Four landing legs have to be carried by the round, clear polycarbonate hull of a 3 kg drone. Design the piece between them.

Take the hull's axis as datum, and a shoulder that faces down: above it the tube is Ø112, below it Ø111.2. Your part goes on from below and may reach 15 mm under the shoulder. The legs stand on the diagonals. Each has a flat top, from radius 71 to 95 and 16 mm wide, with M3 threads at radii 78 and 89, and is screwed on from above. A camera clip stands on the part's top face and takes two 2.9 mm tapping screws from below, at 14 mm either side of the Y axis and 58 mm out.

A hard landing puts 87 N upward on one foot at radius 150. The hull must not be drilled for this part. Fresh water; five a year.

A foot's 87 N acts far outside the hull, so this part works in bending. I mill it from opaque polycarbonate plate, 11 mm thick. It is tough, and it matches the tube's material for bonding and for temperature.

The bore is 111.4 mm, which leaves 0.1 mm a side for epoxy over 3,850 mm². The top face meets the shoulder, which sets the ring's height; the epoxy carries the landings.

Ears 18 mm wide run out to radius 96 and cover the legs' tops. The weakest place in an ear is the inner screw hole: 87 N × 72 mm is 6.3 N m, on a section of at least 12 × 11 mm, so no more than 26 MPa. Fillets of 14 mm lead the ears into the 127 mm ring. Counterbores 3 mm deep sink the screw heads, and two 3.1 mm holes take the clip's screws.

The part in CadQuery (millimetres):

```python
"""Leg ring. Its underside lies on z = 0, and its top face, at z = 11, meets the tube's shoulder."""

import math
import cadquery as cq

DIAGONALS = (-45, 45, 135, 225)  # where the four legs stand
RING_T, RING_D, EAR_R, EAR_W, EAR_FILLET, EAR_CORNER = 11, 127, 96, 18, 14, 5
TUBE_STEP_D = 111.2
RING_BORE = TUBE_STEP_D + 0.2  # with room for the epoxy, which carries the landings
LEG_SCREWS = (78, 89)
COUNTERBORE_D, COUNTERBORE_H = 6, 3
CLIP_FEET, CLIP_FOOT_D = [(14, 58), (-14, 58)], 3.1  # two screws from under the ring


def polar(radius, angle):
    return radius * math.cos(math.radians(angle)), radius * math.sin(math.radians(angle))


def in_ear_root(edge):
    c = edge.Center()
    return abs(math.hypot(c.x, c.y) - RING_D / 2) < 0.01 and abs(c.y) > 1


def ring_blank():
    ears = cq.Workplane("XY").rect(2 * EAR_R, EAR_W).extrude(RING_T).edges("|Z").fillet(EAR_CORNER)
    blank = cq.Workplane("XY").circle(RING_D / 2).extrude(RING_T)
    for angle in (45, 135):
        blank = blank.union(ears.rotate((0, 0, 0), (0, 0, 1), angle))
    return blank.edges("|Z").filter(in_ear_root).fillet(EAR_FILLET)


result = (
    ring_blank()
    .cut(cq.Workplane("XY").circle(RING_BORE / 2).extrude(RING_T))
    .faces(">Z")
    .workplane(origin=(0, 0, RING_T))
    .pushPoints([polar(r, angle) for angle in DIAGONALS for r in LEG_SCREWS])
    .cboreHole(2 * 1.7, COUNTERBORE_D, COUNTERBORE_H)
    .cut(cq.Workplane("XY").pushPoints(CLIP_FEET).circle(CLIP_FOOT_D / 2).extrude(RING_T))
)
```
